The first reduction in a toy's motor unit turns on a 2 mm steel pin and links two acetal gears. Heights are from the face of the output gear beneath it, on the same axis.

- Driven by a pinion of 9 teeth, module 0.5, profile shift +0.4, 10.75 mm away, at 2.3 to 4.9 mm height and 7,350 rpm.
- Drives a wheel of 26 teeth, module 0.5, shift -0.4, 8.75 mm away, at 0.3 to 2.3 mm height.
- A fixed post, 4.6 mm across, ends at 4.7 mm height and limits it from above.
- Pressure angle 20 degrees; both directions of turning.
- It passes on 4.2 mNm at most, when the belt behind the unit slips.
- Greased for life. Yearly number: 20,000.

The centre distances settle the teeth: 43 in the first mesh leaves 34 here, and 35 in the second leaves 9. Wheel and pinion are moulded as one piece, so no joint has to carry the torque.

Both mates are acetal. I take PA6, since unlike plastics wear each other less and run more quietly. Its shifts mirror those of the mates: -0.4 on the wheel, +0.4 on the pinion.

The wheel is 2 mm wide and the pinion 2.5 mm long. Together they leave 0.2 mm of end play between output gear and post. At the pinion, 4.2 mNm make 1.9 N, or roughly 7 MPa at the tooth root.

The bore is 2.12 mm, for 0.12 mm of play on the pin, with a chamfer at the pinion's end. The gate breaks off in a well 0.6 mm deep at 4.1 mm radius, outside the post, so its stub touches nothing.

The part in FreeCAD (millimetres):

```python
"""First gear. z = 0 is the wheel's underside, at 2.6 mm height; the pinion hangs below it."""

import FreeCAD as App
import Part
from FreeCAD import Vector
from math import acos, cos, degrees, pi, radians, sin, tan

GATE_WELL_D, GATE_WELL_H, GEAR_GATE_R = 1.9, 0.6, 4.1  # gates on running faces break off in a well
MODULE, SHIFT, BACKLASH, PINION_ADDENDUM = 0.5, 0.4, 0.08, 0.9
PINION_TEETH = 9
FIRST_TEETH = 34
GEAR_W = 2
GEAR_GAP = 0.3
PIN_D = 2
RUNNING = 0.12


def polar(radius, angle):
    return Vector(radius * cos(radians(angle)), radius * sin(radians(angle)), 0)


def pin(d, z0, z1):
    """A straight seat."""
    return Part.makeCylinder(d / 2, z1 - z0, Vector(0, 0, z0))


def gate_well(z):
    """The hollow in a gear's upper face in which its gate breaks off."""
    return Part.makeCone(GATE_WELL_D / 2 - 0.2, GATE_WELL_D / 2, GATE_WELL_H, Vector(GEAR_GATE_R, 0, z - GATE_WELL_H))


def spur(teeth):
    """Involute outline with a tooth on +X; pinions are shifted out and wheels in."""
    shift, addendum = (SHIFT, PINION_ADDENDUM) if teeth == PINION_TEETH else (-SHIFT, 1)
    pitch, pressure = MODULE * teeth / 2, radians(20)
    base, tip, root = pitch * cos(pressure), pitch + MODULE * (addendum + shift), pitch - MODULE * (1.2 - shift)
    involute = lambda angle: tan(angle) - angle
    thickness = MODULE * (pi / 2 + 2 * shift * tan(pressure)) - BACKLASH / 2
    half = lambda r: degrees(thickness / 2 / pitch + involute(pressure) - involute(acos(min(base / r, 1))))
    start = max(base, root)
    radii = start, start + (tip - start) * 0.45, tip
    edges = []
    for k in range(teeth):
        angle, step = 360 * k / teeth, 360 / teeth
        rising = [polar(r, angle - half(r)) for r in radii]
        falling = [polar(r, angle + half(r)) for r in reversed(radii)]
        root_in = polar(root, angle - half(start))
        root_out = polar(root, angle + half(start))
        if start > root:
            edges.append(Part.makeLine(root_in, rising[0]))
        edges.append(Part.Arc(*rising).toShape())
        edges.append(Part.makeLine(rising[-1], falling[0]))
        edges.append(Part.Arc(*falling).toShape())
        if start > root:
            edges.append(Part.makeLine(falling[-1], root_out))
        edges.append(Part.makeLine(root_out, polar(root, angle + step - half(start))))
    return Part.Face(Part.Wire(edges))


def lead_in(d, z, way):
    """The chamfer at the mouth of a bore that runs from z along way."""
    return Part.makeCone(d / 2 + 0.3, d / 2 - 0.2, 0.5, Vector(0, 0, z), Vector(0, 0, way))


teeth = FIRST_TEETH
pinion_l = GEAR_W + 2 * GEAR_GAP - 0.1

part = spur(teeth).extrude(Vector(0, 0, GEAR_W))
part = part.fuse(spur(PINION_TEETH).extrude(Vector(0, 0, -pinion_l))).removeSplitter()
part = part.cut(pin(PIN_D + RUNNING, -pinion_l, GEAR_W))
part = part.cut(lead_in(PIN_D + RUNNING, -pinion_l, 1))
part = part.cut(gate_well(GEAR_W))

result = part
Part.show(result)
```
